A robot's gripper has to come back to the same place each time it is changed. Its base plate is flat, and something must centre it on the tool flange.

- Flange: a round recess, 100 mm in diameter and 8 mm deep, facing down. The plate's upper face meets the flange's rim.
- Plate: 9.53 mm thick, with a 40 mm bore on the same axis.
- Below the plate hangs a press cylinder with four M6 threads, 16 mm deep, at ±14 and ±32 mm from the axis. The plate has 6.6 mm holes there. The cylinder's screws come from above, inside the recess.
- Nothing may touch the bottom of the recess, or the plate would not seat.
- The cylinder weighs 3.5 kg and pushes up on the plate with 440 N.
- The part stays on the gripper when it is taken off. 200 a year.

Two bores on one axis ask for a turned piece with two steps. The upper step is 99.96 mm across and enters the flange. The lower one is 39.96 mm and enters the plate. Each has 0.04 mm of play, so the hand centres closely and, once unscrewed, still comes off easily.

The disc stands 7 mm above the plate, which leaves 1 mm to the bottom of the recess. Its spigot goes 6 mm into the 9.53 mm plate, so it cannot press on the cylinder below.

The cylinder's four screws also hold the disc, which saves screws of its own. They are countersunk M6 × 30. Their heads need 3.7 mm and lie flush, and about 13 mm of thread reaches the cylinder.

6061 bar turns quickly and is strong enough, since the cylinder's thrust goes into the plate. The rims are chamfered to find their bores. After turning, the holes are drilled in a jig and the disc is anodised.

The part in CadQuery (millimetres):

```python
"""Centring disc."""

import cadquery as cq


def corners(x, y):
    return [(x, y), (-x, y), (-x, -y), (x, -y)]


LEAD_IN = 1
SLIP = 0.04
CLEAR = {3: 3.4, 4: 4.5, 5: 5.5, 6: 6.6, 8: 9, 10: 11, 12: 13.5, 16: 17.5, 20: 22}
COUNTERSINK = 2.24  # ISO 10642, times d
SPIGOT_H = 8
TOOL_PILOT = 100  # ISO 9409-1-160-11-M12
PRESSER_SCREWS = corners(14, 32)

CENTRING_D = 40

spigot = (
    cq.Workplane("XY")
    .circle((TOOL_PILOT - SLIP) / 2)
    .extrude(SPIGOT_H - 1)
    .faces(">Z")
    .edges()
    .chamfer(LEAD_IN)
)

centring = (
    cq.Workplane("XY")
    .circle((CENTRING_D - SLIP) / 2)
    .extrude(-6)
    .faces("<Z")
    .edges()
    .chamfer(0.5)
)

disc = (
    spigot.union(centring)
    .faces(">Z")
    .workplane(origin=(0, 0, 0))
    .pushPoints(PRESSER_SCREWS)
    .cskHole(CLEAR[6], COUNTERSINK * 6, 90)
)

result = disc
```
